- Closes the opening in front of a toy's infrared hit sensor and hides what lies behind.
- The wall is 1.8 mm thick and leans 24.6° from upright. Datum: middle of its outer face; y up the slope.
- Opening: 11.2 mm wide at y 2.9 and 13.6 mm wide at y -3.3. Its sides run level through the wall, not square to it.
- Receiver: looks out level; its 3.4 mm lens meets the outer face at y -2. The lens tip is 4 mm behind that face, measured level.
- It must pass 38 kHz infrared signals and look dark.
- It must not push out or in when poked or dropped.
- 100,000 a year.

Dark-tinted polycarbonate passes infrared, hides the receiver and stands up to poking.

The pane is 1.2 mm thick and follows the opening's tapered outline. Because the opening runs level through a leaning wall, a pane this thick loses 0.55 mm of the 6.2 mm height; at 5.45 mm high it still slides in with about 0.2 mm to spare. It is 11.1 mm wide at the top and 13.2 mm at the bottom, which leaves about 0.13 mm sideways, room for ±0.05 mm on each moulding. A pane 0.1 mm wider would have only about 0.03 mm, less than two mouldings vary.

Behind its lower edge runs a flange, 16 mm wide and 1 mm thick. It is wider than the opening, so the pane cannot be pulled out, and it gives the glue a hidden face. The mould's gate is there too, where its mark does not show.

Against a push inward only the glue holds, and the flange's two free ends give it about 5 mm² in all, low down. At 5 MPa, a poke of some 6 N on the dome would lever them off. So the pane's top and side edges are glued too: the 22 mm² of them that the flange leaves open hold over 100 N. The glue is laid from behind and must fill gaps, as the one along the top opens to 0.6 mm there.

A dome of 2.4 mm radius stands 1.5 mm out of the front. With the pane behind it, it would be 2.7 mm thick, so a 1.6 mm hole from the back leaves 1.5 mm and limits sinking.

The part in CadQuery (millimetres):

```python
"""Sensor window.

The origin lies on the pane's front face, behind the dome's middle: 0.55 mm up the slope from the brief's datum
and 0.6 mm behind the wall's outer face. y points up the slope, z outward.
"""

from math import radians, tan
import cadquery as cq

RIB = 1.2
SENSOR_PANE = [(5.55, 2.55), (6.6, -2.9)]  # glued in by its top and side edges
SENSOR_DOME_R = 2.4


def both_sides(half):
    """A symmetric outline from its right half."""
    return half + [(-x, y) for x, y in half[::-1]]


def make_sensor_window():
    pane = cq.Workplane("XY").workplane(offset=-RIB).polyline(both_sides(SENSOR_PANE)).close().extrude(RIB)
    dome = cq.Workplane("XY", origin=(0, 0, -0.9)).sphere(SENSOR_DOME_R, angle1=0)

    y0 = SENSOR_PANE[1][1]
    bar = cq.Workplane("XY", origin=(0, y0, -RIB - 1)).box(16, -1 - y0, 1, centered=(True, False, False))

    bore = cq.Solid.makeCone(0.8, 0.8 - RIB * tan(radians(5)), RIB, pnt=cq.Vector(0, 0, -RIB))
    return pane.union(dome).union(bar).cut(cq.Workplane(obj=bore))


result = make_sensor_window()
```
